Between the body and the fixed gear of a small reducer sits a ring that closes the crossed roller bearing. Design that ring. Heights are from the rollers' plane, plus toward the gear.

- Rollers: 4 mm, at 45° either way, on a 35 mm circle. The inner ring is 34.2 mm across, up to z = 3.3.
- Body: 55 mm across, 43 mm pocket with its floor at z = 0 and its clamping face at z = 6.5.
- Gear: clamping face at z = 10, with a 43 mm pocket 4.2 mm deep. Both pockets, the body's and the gear's, have a lead-in at the mouth, 0.4 mm wide and 0.8 mm long.
- On a 49 mm circle: eight M3 screws, from 30°, pass from body to gear; four M2 screws, from 7.5°, reach 2.5 mm past the body's face; a 2.5 mm dowel stands 3 mm out of the body at 232.5° and out of the gear at 52.5°.
- A flexing cup, 34.3 mm across, turns inside from z = 5.5 onward.
- Grease must not leak at either joint.
- The bearing must stay closed when the gear is removed.
- Load: 820 N with 41 N m of tilt at the rollers.
- 4,000 pieces yearly.

Two pockets face each other, so the ring is a collar with a 42.98 mm spigot on each side. The spigots centre body and gear on one piece. Both ends stop 0.2 mm short of the pocket floors, so only the collar is clamped.

The collar is 3.5 mm thick. That holds the M2 screws' 2.5 mm of thread, which keeps the bearing shut without the gear, and takes each dowel's 3 mm. The M3 screws pass through 3.4 mm holes.

It is turned from 100Cr6 bearing tube. The 45° race is induction hardened, then ground in one holding with the seam face, because their distance sets the roller channel.

Each spigot has a groove 1.5 mm wide down to 41.5 mm. In a 43 mm pocket this squeezes a 1 mm O-ring by a quarter. Past the race the bore opens to 38 mm, 1.8 mm clear of the cup all round.

CAD program (CadQuery, mm):

```python
"""Race ring. The second half of the outer race. Race and seam face are ground in one holding; the rollers' size class sets the preload."""

from math import cos, hypot, radians, sin, sqrt
import cadquery as cq

EDGE = 0.3  # usual edge break and lead-in
FINE_EDGE = 0.1
SLIP = 0.02  # clearance of a pilot, off the shaft
RACE_PCD = 35
ROLLER_D = 4
RACE_V = ROLLER_D / sqrt(2)  # half the diagonal of the square channel; sorted rollers fill it without play
RACE_GAP = 0.4  # from the pitch circle to each ring's land
RACE_HALF = RACE_V - RACE_GAP  # half the V's width at the lands
OUTER_LAND_D = RACE_PCD + 2 * RACE_GAP
OUTER_APEX_D = RACE_PCD + 2 * RACE_V
RACE_Z = 9
DOWEL_D = 2.5
DOWEL_HOLE = DOWEL_D + 0.1  # loose, as a dowel only clocks the ring
BODY_D, BODY_Z = 55, 5
BODY_L = 10.5  # to the seam with the race ring
POCKET_D, POCKET_Z = 43, RACE_Z - BODY_Z  # takes the race ring's spigot, as does the gear's pocket
BODY_SCREWS = 8
BODY_PCD = 49
BODY_HOLE = 3.4
BODY_PHASE = 30
BODY_DOWEL_ANGLE = BODY_PHASE + 180 / BODY_SCREWS
RACE_SCREW = 2
RACE_SCREWS = 4
RACE_SCREW_PHASE = BODY_DOWEL_ANGLE + 360 / BODY_SCREWS
SEAM_Z, RACE_COLLAR_T, SPIGOT_L, SPIGOT_ROOT_R = BODY_L - POCKET_Z, 3.5, 4, 0.2
JOINT_Z = SEAM_Z + RACE_COLLAR_T
SPIGOT_GAP, RACE_RING_EDGE = 0.2, 0.4  # the spigots' ends stand clear, so that only the collar is clamped
RACE_LAND_Z = 3.3
ORING_ID = 41.5
ORING_GROOVE_W = 1.5
ORING_FROM_FACE = 1.6
ORINGS_Z = (SEAM_Z - ORING_FROM_FACE, JOINT_Z + ORING_FROM_FACE)
CUP_ROOM_D = 38


def polar(r, angle):
    return r * cos(radians(angle)), r * sin(radians(angle))


def circle_of(pcd, count, start=0):
    return [polar(pcd / 2, start + 360 * k / count) for k in range(count)]


def chamfered(corners):
    """(diameter, z) points of a turned outline; a third number chamfers that corner."""
    points = []
    for k, (d, z, *size) in enumerate(corners):
        if not size:
            points.append((d, z))
            continue
        for d2, z2, *_ in (corners[k - 1], corners[(k + 1) % len(corners)]):
            share = size[0] / hypot((d2 - d) / 2, z2 - z)
            points.append((d + (d2 - d) * share, z + (z2 - z) * share))
    return points


def half_section(*corners):
    """Half the section of a turned piece, on XZ."""
    return cq.Workplane("XZ").polyline([(d / 2, z) for d, z in chamfered(corners)]).close()


def through_hole(d, length, edge=FINE_EDGE):
    """Cutter for a hole up from z = 0, chamfered at both mouths."""
    return half_section(
        (0, 0), (d + 2 * edge, 0), (d, edge), (d, length - edge), (d + 2 * edge, length), (0, length)
    ).revolve(360, (0, 0, 0), (0, 1, 0))


BODY_SCREWS_AT = circle_of(BODY_PCD, BODY_SCREWS, BODY_PHASE)
SPLINE_DOWEL_AT, BODY_DOWEL_AT = circle_of(BODY_PCD, 2, BODY_DOWEL_ANGLE)
RACE_SCREWS_AT = circle_of(BODY_PCD, RACE_SCREWS, RACE_SCREW_PHASE)


spigot, top = POCKET_D - SLIP, JOINT_Z + SPIGOT_L


def is_spigot_root(edge):
    return (
        edge.geomType() == "CIRCLE"
        and abs(edge.radius() - spigot / 2) < 1e-4
        and any(abs(edge.Center().z - z) < 1e-4 for z in (SEAM_Z, JOINT_Z))
    )


ring = (
    half_section(
        (OUTER_APEX_D - 2 * SPIGOT_GAP, SPIGOT_GAP), (spigot, SPIGOT_GAP, RACE_RING_EDGE), (spigot, SEAM_Z),
        (BODY_D, SEAM_Z, EDGE), (BODY_D, JOINT_Z, EDGE), (spigot, JOINT_Z), (spigot, top, RACE_RING_EDGE), (CUP_ROOM_D, top, EDGE),
        (CUP_ROOM_D, RACE_LAND_Z + (CUP_ROOM_D - OUTER_LAND_D) / 2), (OUTER_LAND_D, RACE_LAND_Z), (OUTER_LAND_D, RACE_HALF))
    .revolve(360, (0, 0, 0), (0, 1, 0))
    .edges().filter(is_spigot_root).fillet(SPIGOT_ROOT_R)
)

# O-ring grooves
for z in ORINGS_Z:
    ring = ring.cut(
        cq.Workplane("XY", origin=(0, 0, z))
        .circle(BODY_D / 2).circle(ORING_ID / 2)
        .extrude(ORING_GROOVE_W / 2, both=True)
    )

for d, places in ((BODY_HOLE, BODY_SCREWS_AT), (RACE_SCREW, RACE_SCREWS_AT), (DOWEL_HOLE, [SPLINE_DOWEL_AT, BODY_DOWEL_AT])):
    cutter = through_hole(d, RACE_COLLAR_T)
    for x, y in places:
        ring = ring.cut(cutter.translate((x, y, SEAM_Z)))

result = ring
```
